The hub joins a glass code disc to a motor shaft, at up to 6,000 rpm. Measure from the shaft's shoulder, rearward.

The shaft's stub is 7.98 mm across and 5.3 long. It has two flats, 90° apart and 3.5 mm from the axis, for M3 x 4 set screws at 2.3 mm.

The disc is 30 mm across, 1 mm thick, bored 12, and its front face belongs at 5.5 mm. It is centred optically on the running shaft after the hub is tight, then bonded, and needs 0.1 mm of freedom each way. A round magnet, 10 x 1.5 mm and magnetised across, is bonded in the middle behind the shaft's end; sensors on a board at 8.3 mm read its field.

A lamp holder stands beside the hub from radius 8.9 mm outward, up to 3 mm high. The disc must not wobble. Dry, up to 95 °C, 100,000 a year.

Wobble and the magnet decide this one. Stainless 303 cuts cleanly on a bar lathe and is barely magnetic, so the rim round the magnet doesn't short its field.

The body is 16 mm across, which passes the lamp holder with 0.9 mm to spare. Above the holder it widens to an 18 mm flange, 1 mm thick, that gives the disc a broader seat at 5.5 mm. That seat is cut with the hub held true to its bore, so the disc runs flat.

A rim 11.8 mm across stands in the disc's 12 mm bore and leaves the 0.1 mm of freedom. Inside it, a 10.04 mm cup centres the magnet 0.2 mm clear of the shaft's end.

Two M3 threads at 45° either side of centre take the set screws, which end inside the surface. They push the hub off centre by up to half its 0.02 mm play, but the disc is centred afterwards, so that error drops out.

The part in CadQuery (millimetres):

```python
"""Encoder hub."""

import cadquery as cq

GLUE_LINE = 0.02
STUB_D = 8
HUB_D = 16
HUB_FLANGE_D = 18
HUB_FLANGE_T = 1
HUB_L = 5.5
HUB_EDGE = 0.3
SET_SCREW_Z = 2.3
SET_SCREW_ANGLES = (-45, 45)  # each bears on a flat
TURN_MAGNET = (10, 1.5)  # for the turn counter
DISC_BORE = 12
DISC_T = 1
DISC_PLAY = 0.2  # it is centred optically on the running shaft, with the hub already tight, before the glue sets

flange, seat = HUB_L - HUB_FLANGE_T, (DISC_BORE - DISC_PLAY) / 2
cup = TURN_MAGNET[0] / 2 + GLUE_LINE

# Half a section through the z axis, as (radius, z).
section = [
    (STUB_D / 2 + HUB_EDGE, 0),
    (HUB_D / 2 - HUB_EDGE, 0),
    (HUB_D / 2, HUB_EDGE),
    (HUB_D / 2, flange),
    (HUB_FLANGE_D / 2, flange),
    (HUB_FLANGE_D / 2, HUB_L),
    (seat, HUB_L),
    (seat, HUB_L + DISC_T),
    (cup, HUB_L + DISC_T),
    (cup, HUB_L),
    (STUB_D / 2, HUB_L),
    (STUB_D / 2, HUB_EDGE),
]
hub = cq.Workplane("XZ").polyline(section).close().revolve(360, (0, 0, 0), (0, 1, 0))

for angle in SET_SCREW_ANGLES:
    screw = cq.Workplane("YZ", origin=(0, 0, SET_SCREW_Z)).circle(3 / 2).extrude(HUB_D)  # M3
    hub = hub.cut(screw.rotate((0, 0, 0), (0, 0, 1), angle))

result = hub
```
